Design the housing that holds a drive wheel's axle to the side of a warehouse carrier. Datum is the outer face of a 12 mm side plate, on the axle line. The plate has a 62 mm bore, whose inner 3 mm a reducer's spigot fills. Behind it the reducer offers four M8 threads on a 100 circle at 45°; two M5 cap heads, 8.5 across and 5 high, stand 40 above and below the axle. The axle carries two 25 x 52 x 15 ball bearings side by side, from 6 inside the datum to 24 outside, and its 82 mm flange turns 30 outside. From 4 outward, the wheel's rim leaves a 124 mm opening. A hinge pin's 36 mm head lies on the plate 70 above the axle. The wheel load is 1.9 kN at 26.5 outside the datum, indoors; 600 a year.

Both bearing seats must be true to the pilot, so I turn the housing from 6061 bar, pilot and bore on one axis, and anodise it. The pilot reaches 8.5 into the plate, which leaves 0.5 to the reducer's spigot. The first bearing sits partly inside the plate, and this keeps the housing to 29 outside the plate, just short of the turning flange.

The load overhangs, so the outer bearing takes 1.9 x 25/15 = 3.2 kN; the 68 barrel gives it 8 mm of wall. A 2.5 mm lip stops the bearings inside, and a circlip groove holds them outside.

The 116 flange, 8 thick, fits within the wheel's rim. Four M8 screws pass through it and the plate into the reducer. Two 11 mm holes clear the M5 heads. Flats 51 from the axis pass the hinge pin's head with 1 mm to spare, and with one above and one below the housing fits either way up.

CAD program (build123d, mm):

```python
"""Bearing housing."""

from build123d import *

AXLE_Z = 80
RAIL_T = 12
HINGE_Z = 150
HINGE_HEAD = (36, 2)
BEARING_D = 52
BEARING_W = 15
BEARING_AT = -6
HOUSING_PILOT, HOUSING_FLANGE, HOUSING_FLANGE_T, HOUSING_D, HOUSING_L, HOUSING_LIP, DRIVE_PCD = 62, 116, 8, 68, 29, 45, 100
DRIVE_SPIGOT, DRIVE_FIXING_PCD, DRIVE_FIXING_ANGLE = 3, 80, 90  # reducer and housing share one bore
HOUSING_BACK, HOUSING_FLAT = DRIVE_SPIGOT + 0.5 - RAIL_T, HINGE_Z - AXLE_Z - HINGE_HEAD[0] / 2 - 1
BORE_GROOVE = (55, 2.15)
CLEARANCE = {3: 3.4, 4: 4.5, 5: 5.5, 6: 6.6, 8: 9, 10: 11}


def turned(*profile):
    """A solid of revolution about z from corners (diameter, z)."""
    with BuildPart() as part:
        with BuildSketch(Plane.XZ):
            Polygon(*[(d / 2, z) for d, z in profile], align=None)
        revolve(axis=Axis.Z)
    return part.part


RUNNING = -0.03
BEARINGS_END = BEARING_AT + 2 * BEARING_W

pilot, (groove, width) = HOUSING_PILOT + RUNNING, BORE_GROOVE
with BuildPart() as housing:
    add(turned((HOUSING_LIP, HOUSING_BACK), (pilot - 1.6, HOUSING_BACK), (pilot, HOUSING_BACK + 0.8), (pilot, 0), (HOUSING_FLANGE, 0), (HOUSING_FLANGE, HOUSING_FLANGE_T - 0.5), (HOUSING_FLANGE - 1, HOUSING_FLANGE_T), (HOUSING_D, HOUSING_FLANGE_T),
               (HOUSING_D, HOUSING_L - 0.5), (HOUSING_D - 1, HOUSING_L), (BEARING_D + 1.6, HOUSING_L), (BEARING_D, HOUSING_L - 0.8), (BEARING_D, BEARINGS_END + width), (groove, BEARINGS_END + width), (groove, BEARINGS_END),
               (BEARING_D, BEARINGS_END), (BEARING_D, BEARING_AT), (HOUSING_LIP, BEARING_AT)))  # DIN 472 groove
    with PolarLocations(DRIVE_PCD / 2, 4, 45):
        Hole(CLEARANCE[8] / 2)
    with PolarLocations(DRIVE_FIXING_PCD / 2, 2, DRIVE_FIXING_ANGLE):
        Hole(CLEARANCE[10] / 2)  # over the heads of the reducer's own screws
    with PolarLocations(HOUSING_FLAT, 2, 90):  # the upper flat clears the hinge pin's head
        Box(HOUSING_FLANGE, HOUSING_FLANGE, HOUSING_FLANGE_T, align=(Align.MIN, Align.CENTER, Align.MIN), mode=Mode.SUBTRACT)

result = housing.part
```
